The stem carries the light displacer disc inside a hot-air engine's chamber and links it to the drive outside.

Heights are from the top plate's upper face at mid-stroke; the stroke is 3.25 mm each way.

- Guide: a brass bore of 2.00 mm, from -2.66 to 11 mm. Diametral play is 0.02 to 0.04 mm, without oil.
- Displacer: a foam disc of 0.8 g from -14.31 to -7.31 mm, with a 1.5 mm hole. Its height is set by pushing the stem from outside after the chamber is closed; then it must hold against about 0.02 N. The stem may not show below the disc.
- Drive: a 0.7 mm wire hook at 20.5 mm. It runs straight through the stem for 1.2 mm, and its tip, bent 40°, must pass when the wire leans.
- Speed: up to 350 rpm.
- 1,000 a year.

Dry sliding in brass with a few hundredths of play calls for a hard, ground surface. The stem is 420 stainless rod, turned to length with its point and grooves, cross-drilled, hardened and ground to 1.97 mm, which gives 0.03 mm of play.

It is 35.81 mm long. The lower end stops 0.5 mm above the disc's underside, and the top stands 1.5 mm above the hook.

The foam's hole is 0.47 mm smaller than the stem, so friction holds the disc and still lets it be pushed to height. A point of 1.3 mm leads into the hole. Two ring grooves, 1 mm wide and 1.6 mm across, give the foam somewhere to settle once the height is right. The grip should be well above 0.02 N, but it is to be tested.

The cross hole is 0.85 mm with a land of only 0.6 mm. Countersinks of 90° on both sides let the bent tip through when the wire leans.

The model, in FreeCAD:

```python
"""Stem. z = 0 is its lower end, which lies at -13.81 mm in the brief's heights; +z is up."""

import FreeCAD as App
import Part
from FreeCAD import Vector

CUP_H = 61
PLATE_T = 2.66
CHAMBER_H = 16.3
DISPLACER_T = 7
GUIDE_D = 2
STEM_PLAY = 0.03
STEM_SHORT = 0.5
GRIP_D, GRIP_W, GRIP_AT = 1.6, 1, (2, 4)  # ring grooves that the foam settles into
POINT_D, POINT_L = 1.3, 0.7  # leads the stem into the foam's hole
AXLE_H = 67.5
ROD_L = 47
HOOK_HOLE, HOOK_LAND, HOOK_END = 0.85, 0.6, 1.5  # countersunk from both sides, so the hook passes when the rod is tilted
FLOOR_Z = CUP_H + PLATE_T
CEILING_Z = FLOOR_Z + CHAMBER_H
DECK_Z = CEILING_Z + PLATE_T
AXLE_Z = DECK_Z + AXLE_H
STEM_L = AXLE_Z - ROD_L + HOOK_END - (FLOOR_Z + (CHAMBER_H - DISPLACER_T) / 2 + STEM_SHORT)


def hook_hole():
    """The room of a cross hole along y, with a 90 degree countersink on each side of its land."""
    r, land = HOOK_HOLE / 2, HOOK_LAND / 2
    hole = Part.makeCylinder(r, 2 * land, Vector(0, -land, 0), Vector(0, 1, 0))
    sinks = [Part.makeCone(r, r + 1, 1, Vector(0, s * land, 0), Vector(0, s, 0)) for s in (-1, 1)]
    return hole.multiFuse(sinks)


r = (GUIDE_D - STEM_PLAY) / 2
stem = Part.makeCone(POINT_D / 2, r, POINT_L).fuse(
    Part.makeCylinder(r, STEM_L - POINT_L, Vector(0, 0, POINT_L))
)
for z in GRIP_AT:
    ring = Part.makeCylinder(GUIDE_D, GRIP_W, Vector(0, 0, z)).cut(
        Part.makeCylinder(GRIP_D / 2, GRIP_W, Vector(0, 0, z))
    )
    stem = stem.cut(ring)
stem = stem.cut(hook_hole().translated(Vector(0, 0, STEM_L - HOOK_END)))

result = stem
Part.show(result)
```
